- A small lamp travels along a steel crossbar. Its 3 mm lead rolls in a flat loop in front of the bar, and needs a surface to lie on.
- Datum: x = 0 at the lamp's mid travel, y = 0 at the bar's front face, positive forward, z = 0 at the bar's top. The bar is 24 mm high and can be tapped.
- Lead: the fixed run lies at y = 7 and is clipped at x = 0 by a nylon clip with an M4 screw. The moving run lies at y = 67, held 13 mm above the bar's top.
- Travel: ±204 mm up to the stops. At mid travel the loop's end is at x = -145, and it moves half as far as the lamp.
- Room: bridge feet at x = -272 and +273, a post at y = 100, the lamp's carrier at z = 16.
- Load: the lead's weight only.
- One per machine, 150 a year.

The loop's end moves 102 mm either way, so it reaches x = -247; the moving run reaches +204. A tray from -255 to +215 holds both. It is 81 mm deep, which puts its edge 14 mm beyond the moving run and still 19 mm short of the post.

With almost no load, 1.5 mm steel is enough. It is laser-cut and bent once into an angle: the flange lies against the bar's front with three M4 screws, and the shelf's top is 2 mm below the top of the bar. That leaves 18 mm under the lamp's carrier for the lead to roll in.

A clinch nut takes the clip's screw from above. The clip fixes the lead at mid travel, which keeps the lead as short as the stroke allows. The two runs are 60 mm apart, which bends the lead to 30 mm, ten times its diameter.

The model, in CadQuery:

```python
"""Lead tray. The lamp's lead rolls on it in a loop as the light travels.

Drawn where it lies in the machine: the brief's zero is at x = -48, y = -75, z = 692, and forward is -y.
"""

import cadquery as cq

AXIS_X = -48
SHEET = 1.5
CLEARANCE = {2: 2.4, 3: 3.4, 4: 4.5, 5: 5.5, 6: 6.6, 8: 9, 10: 11}
CLINCH = {3: (4.2, 6.3, 1.5), 4: (5.4, 7.9, 2)}  # shank, body, height
FOOT_BOTTOM = 668
TIE_Y = (-75, 15)
TRAY_X, TRAY_FRONT, TRAY_Z = (-255, 215), -156, 690
LEAD_D = 3
LEAD_Y = (-82, -142)
CLIP_REACH = 8

TRAY_SCREWS = [(x, FOOT_BOTTOM + 9) for x in (-225, -40, 185)]

# The sheet is bent to an inside radius of one thickness.
part = (
    cq.Workplane("YZ", origin=(AXIS_X + TRAY_X[0], 0, 0))
    .moveTo(TIE_Y[0], FOOT_BOTTOM + 1)
    .lineTo(TIE_Y[0], TRAY_Z - 2 * SHEET)
    .tangentArcPoint((-2 * SHEET, 2 * SHEET))
    .lineTo(TRAY_FRONT, TRAY_Z)
    .lineTo(TRAY_FRONT, TRAY_Z - SHEET)
    .lineTo(TIE_Y[0] - 2 * SHEET, TRAY_Z - SHEET)
    .tangentArcPoint((SHEET, -SHEET))
    .lineTo(TIE_Y[0] - SHEET, FOOT_BOTTOM + 1)
    .close()
    .extrude(TRAY_X[1] - TRAY_X[0])
)

part = (
    part.copyWorkplane(cq.Workplane("XZ", origin=(AXIS_X, TIE_Y[0] - SHEET, 0)))
    .pushPoints(TRAY_SCREWS)
    .hole(CLEARANCE[4], SHEET)
)

# The screw of the lead's P-clip
part = (
    part.copyWorkplane(cq.Workplane("XY", origin=(0, 0, TRAY_Z)))
    .pushPoints([(AXIS_X, LEAD_Y[0] - LEAD_D / 2 - CLIP_REACH)])
    .hole(CLINCH[4][0], SHEET)
)

result = part
```
